- Needed: 120,000 a year, for the small rollers of a toy-sized mecanum wheel.
- The core spins on a fixed steel pin, 1.5 mm in diameter, with no oil and no upkeep.
- It carries a soft tread that is formed around it: 24.2 mm long, 10 mm across at the middle and 5.4 mm at the ends. The tread must not creep off along the axis.
- Plates stand 12.7 mm to each side of the core's middle. The core takes the end thrust against them, not the tread.
- The load is up to 17 N across the axis.
- Dust and hair will get in.

Acetal runs dry on steel, so the core is its own bearing. The bore is 1.7 mm, which leaves 0.2 mm of play on the pin for dust and moulding tolerance. It is straight over the middle 16 mm. With 17 N at the middle that is 17/(1.5 × 16) = 0.7 MPa, a light load.

Outside the straight part the bore widens slightly to both ends, so that the mould's pins draw out. The mould parts at the middle, and each half carries half of the bore.

The outside follows the same split: two cones, 4.4 mm at the middle and 3.4 mm at the ends. They release from the mould and lock the tread against sliding either way. About 0.8 mm of wall remains at the ends.

At 25 mm long, the core stands 0.4 mm proud of the tread at each end and has 0.2 mm of play to each plate.

The part in OpenSCAD (millimetres):

```openscad
// Roller core.

$fn = 96;

DEEP_DRAFT = 0.6;  // degrees, on the bore outside its straight land

// the core stands proud of the tread and takes the thrust
CORE_D = 4.4;
CORE_END_D = 3.4;
CORE_L = 25;
CORE_BORE = 1.7;
CORE_LAND = 16;

function lean(height, angle) = abs(height) * tan(angle);

bore_end_r = CORE_BORE / 2 + lean((CORE_L - CORE_LAND) / 2, DEEP_DRAFT);

module core() {
    rotate_extrude()
        polygon([
            // the double cone keys the tread
            [CORE_END_D / 2, -CORE_L / 2],
            [CORE_D / 2, 0],
            [CORE_END_D / 2, CORE_L / 2],
            [bore_end_r, CORE_L / 2],
            // a straight land bears on the pin
            [CORE_BORE / 2, CORE_LAND / 2],
            [CORE_BORE / 2, -CORE_LAND / 2],
            [bore_end_r, -CORE_L / 2]
        ]);
}

core();
```
